At the front of a pipe robot a rolling hub carries three radial guide rods and the customer's probe. The datum is the rods' plane. The rods are 120° apart, with 4.47 mm tips that end 1.6 mm from the axis and have a flat at 4.25 mm. The probe sits on a front face 4.5 mm ahead, with three M2 screws on an 8.5 mm circle and a central socket 3.1 × 3.7 mm whose 1.2 mm lead must leave sideways. Behind are a ring magnet 12 × 8 × 3 mm, a 6 × 13 × 5 mm bearing with its front face at 9.6 mm, and a 6 mm coupling bore with a set screw at 17.8 mm. A second bearing, in line with the coupling, is 18.8 mm behind the first. A caught wheel pushes one rod with 39 N along the axis, 80 mm out. Three hubs a year, in damp pipes.

A caught wheel gives 39 × 80 = 3,120 N mm, and the rod pries in a seat only 4.4 mm long. The edge pressure there is about 200 MPa, too near the yield of 6061, so the hub is tempered 42CrMo4, nickel-plated against damp.

It is turned in three steps: 12 mm for the rods and probe, 7.95 mm for the magnet, and a 5.98 mm tail for bearing and coupling. A snap ring behind the bearing holds it; in that 5.2 mm groove the stress is about 190 MPa.

Three M2 set screws enter from the front face onto the rods' flats, and the probe's three threads lie between them on the same 8.5 mm circle. With 12 mm outside, 0.75 mm of wall remains beyond each thread. A 3.2 mm central bore takes the socket, and a 2.5 mm hole leads its cable out between two rods. A flat on the tail takes the coupling's screw.

CAD program (FreeCAD, mm):

```python
"""Head hub."""

import FreeCAD as App
import Part
from FreeCAD import Vector
from math import cos, radians, sin

THIRDS = (0, 120, 240)
DRIVE_SIDE = 60  # the rods lie midway between the probe's threads
EDGE = 0.3  # chamfer on turned ends
FLAT_L = 3.5
PIVOT_BALL_BORE, PIVOT_BALL_W, PIVOT_BALL_FLANGE = 6, 5, 1.1  # F686ZZ
SNAP_WIRE, SNAP_GROOVE = 0.8, 1  # round wire snap rings DIN 7993 A, and the cutter of their groove
NOSE_L = 14.5
TUBE_L = 21
LUG_T = 2.5
PIVOT_FOOT = 2.2
PIVOT_TOP = PIVOT_FOOT + PIVOT_BALL_W - PIVOT_BALL_FLANGE  # where the bearing's flange lies
PIVOT_SHAFT = PIVOT_BALL_BORE - 0.02
GREASE_AT = 10.9
CLUTCH_ROOM_END = 15.5
MAGNET = (12, 8, 3)
BRIDGE_X = 20
BRIDGE_T = 4
SHORT_PILLAR = 12
LONG_PILLAR = 28
HEAD_NOSE_X = BRIDGE_X + BRIDGE_T + SHORT_PILLAR + TUBE_L + NOSE_L
HEAD_PLATE_X = HEAD_NOSE_X - NOSE_L + LUG_T + LONG_PILLAR
ROLL_MOTOR_AT = HEAD_NOSE_X - PIVOT_TOP  # the face of the motor that rolls the hub; the two bearings stand 18.8 apart
COUPLING_SCREWS_AT = (GREASE_AT, 17.8)
HUB_X, HUB_D, HUB_FRONT, HUB_BACK = 101, 12, 4.5, -4.8
HUB_TAIL, HUB_FLAT, HUB_FLAT_AT = ROLL_MOTOR_AT + CLUTCH_ROOM_END - HUB_X, 2.6, ROLL_MOTOR_AT + COUPLING_SCREWS_AT[1] - HUB_X
HUB_SHOULDER = HEAD_PLATE_X + PIVOT_BALL_W - PIVOT_BALL_FLANGE - HUB_X
HUB_SNAP_AT = HUB_SHOULDER - PIVOT_BALL_W - SNAP_WIRE / 2
HUB_SCREW_R, PAYLOAD_THREAD = 4.25, 4  # three set screws for the rods, and between them three M2 holes for a camera or probe
PROBE_SOCKET = (3.1, 3.7)
PROBE_BEND = 3.6
PROBE_BORE, PROBE_BORE_END, PROBE_WAY_D, PROBE_WAY_AT, PROBE_WAY_ANGLE = 3.2, -3.4, 2.5, HUB_FRONT - PROBE_SOCKET[1] - PROBE_BEND, 120
GUIDE_ROD_TIP = (4.5, 1.6)
HUB_ARMS = [a + DRIVE_SIDE for a in THIRDS]
DOWN = Vector(0, 0, -1)


def stepped(start, *steps, edge=EDGE):
    """The outline of a turned piece from z = start through steps of (diameter, z at its end), both ends chamfered."""
    points, z = [], start
    for d, end in steps:
        points += [(d, z), (d, end)]
        z = end
    (first, _), (last, _) = points[0], points[-1]
    return [(first - 2 * edge, start), (first, start + edge), *points[1:-1], (last, z - edge), (last - 2 * edge, z)]


HEAD_HUB = stepped(HUB_TAIL, (PIVOT_SHAFT, HUB_SHOULDER), (MAGNET[1] - 0.05, HUB_BACK), (HUB_D, HUB_FRONT))


def half_section(outline):
    """What is revolved about Z for a turned outline."""
    points = [Vector(0, 0, outline[0][1]), *[Vector(d / 2, 0, z) for d, z in outline], Vector(0, 0, outline[-1][1])]
    return Part.Face(Part.makePolygon(points + points[:1]))


def drilled(at, along, d, depth):
    """The room of a hole that starts at a point."""
    return Part.makeCylinder(d / 2, depth, at, along)


def radial(angle, r, z):
    """Start and direction of a hole that points at the Z axis."""
    out = Vector(cos(radians(angle)), sin(radians(angle)), 0)
    return out * r + Vector(0, 0, z), out * -1


def about(z, length=FLAT_L):
    """The ends of a set screw's flat."""
    return z - length / 2, z + length / 2


def flat(distance, z0, z1):
    """What a flat takes from a shaft along Z, on the side of +X, or of -X if the distance is negative."""
    return Part.makeBox(10, 20, z1 - z0, Vector(distance if distance > 0 else distance - 10, -10, z0))


def snap_groove(shaft, z):
    """For a round wire snap ring, half of which stands in it."""
    return Part.makeTorus((shaft - SNAP_WIRE + SNAP_GROOVE) / 2, SNAP_GROOVE / 2, Vector(0, 0, z))


hub = half_section(HEAD_HUB).revolve(Vector(0, 0, 0), Vector(0, 0, 1), 360)
hub = hub.cut([snap_groove(PIVOT_BALL_BORE, HUB_SNAP_AT), flat(HUB_FLAT, *about(HUB_FLAT_AT))])
hub = hub.cut(drilled(*radial(PROBE_WAY_ANGLE, HUB_D, PROBE_WAY_AT), PROBE_WAY_D, HUB_D))
hub = hub.cut([drilled(*radial(a, HUB_D, 0), GUIDE_ROD_TIP[0], HUB_D) for a in HUB_ARMS])
hub = hub.cut(drilled(Vector(0, 0, HUB_FRONT), DOWN, PROBE_BORE, HUB_FRONT - PROBE_BORE_END))
hub = hub.cut([drilled(radial(a, HUB_SCREW_R, HUB_FRONT)[0], DOWN, 2, HUB_FRONT) for a in HUB_ARMS])
hub = hub.cut([drilled(radial(a, HUB_SCREW_R, HUB_FRONT)[0], DOWN, 2, PAYLOAD_THREAD) for a in THIRDS])

result = hub.removeSplitter()
Part.show(result)
```
